- Pulls a removable drone arm against its socket and holds it there in flight.
- Positions are from the socket's mouth, plus toward the motor.
- Socket: male thread M50 x 1.5, from 0 to -13. A fixed 49 mm shell ends at -14.
- Arm: flange 47.6 mm, from 0 to +2.5; then a 44 mm round band to +10, then 42.45 mm.
- Tightened by hand first, then to 30 N m with a hook spanner DIN 1810 B 52-55. This should clamp with about 3 kN.
- The arm bends the joint with 33 N m at full thrust.
- Rotor vibration must not loosen it, at whatever angle it comes tight.
- Outdoors, often undone; 600 a year.

A hook spanner for 52 to 55 mm sets the outside at 54 mm. The nut is turned from 6061-T6 and knurled for the first turns by hand.

It carries 9.5 mm of thread, then a 4 mm relief for the tool to run out. Behind that a lip with a 44.4 mm bore passes over the arm's band and bears on the flange. The contact ring is 231 mm², so 3 kN presses with only 13 MPa.

At 21 mm long, the nut starts 3 mm clear of the shell and covers the band to its end. A tapped M4 hole over the band takes a lock screw. The band is round, so the screw grips at any angle and no slot has to line up.

Two blind holes, 5.2 mm across and 2.5 deep, take the spanner. They sit over the thick lip, where they don't weaken the thread.

CAD program (CadQuery, mm):

```python
"""Ring nut. Its skirt is knurled; the knurl isn't drawn.

z = 0 is the end toward the drone's body, at -11 from the socket's mouth; z runs toward the motor.
SOCKET_TO (the mouth), NUT_FROM, NUT_TO and LOCK_AT are measured along the arm from the drone's middle axis.
"""

import cadquery as cq

SOCKET_TO = 312
RING_THREAD = 50
FLANGE_T = 2.5
NUT_FROM, NUT_TO, NUT_D, NUT_BORE, NUT_RELIEF = 301, 322, 54, 44.4, 4
LOCK_AT = 318.2
SPANNER_HOLE, SPANNER_DEPTH, SPANNER_ANGLES = 5.2, 2.5, [90, 270]  # for a hook spanner DIN 1810 B 52-55; 30 N m clamp the flange with 3 kN

lip, end, out, thread = SOCKET_TO + FLANGE_T - NUT_FROM, NUT_TO - NUT_FROM, NUT_D / 2, RING_THREAD / 2
nut = (
    cq.Workplane("XZ")
    .polyline([
        (thread, 0), (out - 0.5, 0), (out, 0.5), (out, end - 0.5), (out - 0.5, end),
        (NUT_BORE / 2, end), (NUT_BORE / 2, lip), (thread + 0.2, lip),
        (thread + 0.2, lip - NUT_RELIEF), (thread, lip - NUT_RELIEF),
    ])
    .close()
    .revolve(360, (0, 0), (0, 1))
)

lock_hole = cq.Workplane("YZ", origin=(0, 0, LOCK_AT - NUT_FROM)).circle(4 / 2).extrude(out + 1)  # M4, for the lock screw
nut = nut.cut(lock_hole)

spanner_hole = (
    cq.Workplane("XY", origin=(0, 0, LOCK_AT - NUT_FROM))
    .polyline([
        (out + 1, 0), (out + 1, SPANNER_HOLE / 2), (out - SPANNER_DEPTH, SPANNER_HOLE / 2),
        (out - SPANNER_DEPTH - 0.3 * SPANNER_HOLE, 0),
    ])
    .close()
    .revolve(360, (0, 0), (1, 0))
)
for angle in SPANNER_ANGLES:
    nut = nut.cut(spanner_hole.rotate((0, 0, 0), (0, 0, 1), angle))

result = nut
```
